Taken off its chamber, the lid of a vacuum manifold stands on the bench on four legs. Heights are measured down from the lid's underside.

- Fixing: a blind M6 hole in the lid, threaded 15 mm deep.
- Outlet tips hang 35 mm below the lid and must stay at least 10 mm off the bench.
- On the chamber, the legs hang beside the glass. Its nearest corner is 11 mm from the leg's axis.
- The lid weighs about 0.8 kg, and users may press a cartridge in with 35 N while it stands there.
- Wiped with alcohol; occasional solvent drips.
- 2,000 a year.

Length comes first: 35 mm of tip plus at least 10 mm of air makes 45 mm. I choose 51 mm, which keeps the tips 16 mm off the bench.

Even if one leg took the whole 43 N, a 10 mm rod would see about half a newton per mm², so strength decides nothing. The diameter gives a steady foot and stays 6 mm from the glass.

Acetal turns cleanly, is stiff and stands alcohol. The rod comes to size, so only the ends are turned: a 0.5 mm bevel on the foot, and the M6 stud. The stud is 13.5 mm long in a 15 mm thread, so the shoulder seats on the lid before the stud touches bottom. A relief 1.5 mm wide under the shoulder lets it sit flat, and leaves 12 mm of thread, two diameters.

The model, in FreeCAD:

```python
"""Leg, drawn foot up; z = 0 is the shoulder, which bears on the lid's underside."""

import FreeCAD as App
import Part
from FreeCAD import Vector

LEG_D = 10
LEG_L = 51
STUD_D = 6
LEG_STUD_L = 13.5
RELIEF_W, RELIEF_DEPTH, EDGE = 1.5, 0.7, 0.5  # thread reliefs and broken edges


def stud(length):
    """The outline of an M6 stud under a shoulder at z = 0, from its end upward."""
    root = STUD_D - 2 * RELIEF_DEPTH
    return [(root, -length), (STUD_D, RELIEF_DEPTH - length), (STUD_D, -RELIEF_W), (root, -RELIEF_W), (root, 0)]


profile = [(0, -LEG_STUD_L), *stud(LEG_STUD_L), (LEG_D, 0), (LEG_D, LEG_L - EDGE), (LEG_D - 2 * EDGE, LEG_L), (0, LEG_L)]

points = [Vector(d / 2, 0, z) for d, z in profile]
face = Part.Face(Part.makePolygon(points + points[:1]))

result = face.revolve(Vector(0, 0, 0), Vector(0, 0, 1), 360)
Part.show(result)
```
